The top of an optical table has two steel skins, 188 mm apart, that must act as one stiff beam. Many of these parts, side by side, fill the space between them.

- One part for each of 58 columns of holes, at 25 mm pitch, glued to its neighbours and to both skins.
- Each column has 38 holes at 25 mm pitch. No wall may pass under a hole.
- Under every hole hangs a cup, 12 mm across and 25 mm deep, with a rim 17 mm across and 2 mm thick. Links 5 mm wide and 2 mm thick join the cups from column to column, against the upper skin.
- Together they carry about 6 kN of shear across the table's width, at little weight.
- All must finish at the same height, since they set the top's thickness.
- 17 400 a year; no long press tool.

Upright thin walls carry shear at the least weight, so I fold strip into half hexagons that make a honeycomb when glued crest to crest. Every second strip is turned over.

The strip is 0.25 mm galvanised steel, laser cut and pressed wave by wave, so the tool is only about a wave long. A finished strip is 950 mm long and weighs about 0.58 kg, which gives a core of 130 kg/m³.

The folds follow the holes. Webs cross between the rows and crests lie between the columns, so each full cell holds two holes. The webs slope at 70 degrees, which lets the strip lift off the die. They still pass 3 mm clear of the cup rims. The bends have a 1 mm inner radius and leave about 14 mm of flat crest for glue.

Notches 10 × 3 mm let the cup links through. Both edges have them, so a strip fits either way up. The strips are ground to 188 mm as one glued block.

The model, in CadQuery:

```python
"""Core strip."""

from math import cos, radians, sin, tan
import cadquery as cq

THICK = 200
SKIN = 6
GRID = 25
ROWS = 38
CORE_T, CORE_ANGLE, CORE_R, NOTCH_W, NOTCH_H = 0.25, 70, 1, 10, 3  # 130 kg/m3
INNER_H = THICK - 2 * SKIN
CORE_L = ROWS * GRID


def wave_line():
    """Middle line of a core strip: a web between every two rows of holes, the crests between the columns."""
    angle = radians(CORE_ANGLE)
    rise = (GRID - CORE_T) / 2
    run = rise / tan(angle)
    trim = (CORE_R + CORE_T / 2) * tan(angle / 2)  # from a bend's corner to the ends of its arc
    web_x, web_z = run - trim * cos(angle), rise - trim * sin(angle)
    path = cq.Workplane("XZ").moveTo(-CORE_L / 2, rise)
    for k in range(1, ROWS):
        x = (k - ROWS / 2) * GRID
        side = -((-1) ** k)
        path = (
            path.lineTo(x - run - trim, side * rise)
            .tangentArcPoint((x - web_x, side * web_z), relative=False)
            .lineTo(x + web_x, -side * web_z)
            .tangentArcPoint((x + run + trim, -side * rise), relative=False)
        )
    return path.lineTo(CORE_L / 2, -rise).wire()


def corrugated(width):
    return (
        cq.Workplane("YZ", origin=(-CORE_L / 2, 0, (GRID - CORE_T) / 2))
        .rect(width, CORE_T)
        .sweep(wave_line(), transition="transformed")
    )


notches = (
    cq.Workplane("XY")
    .rarray(GRID, INNER_H, ROWS, 2)
    .rect(NOTCH_W, 2 * NOTCH_H)
    .extrude(GRID, both=True)
)

result = corrugated(INNER_H).cut(notches)
```
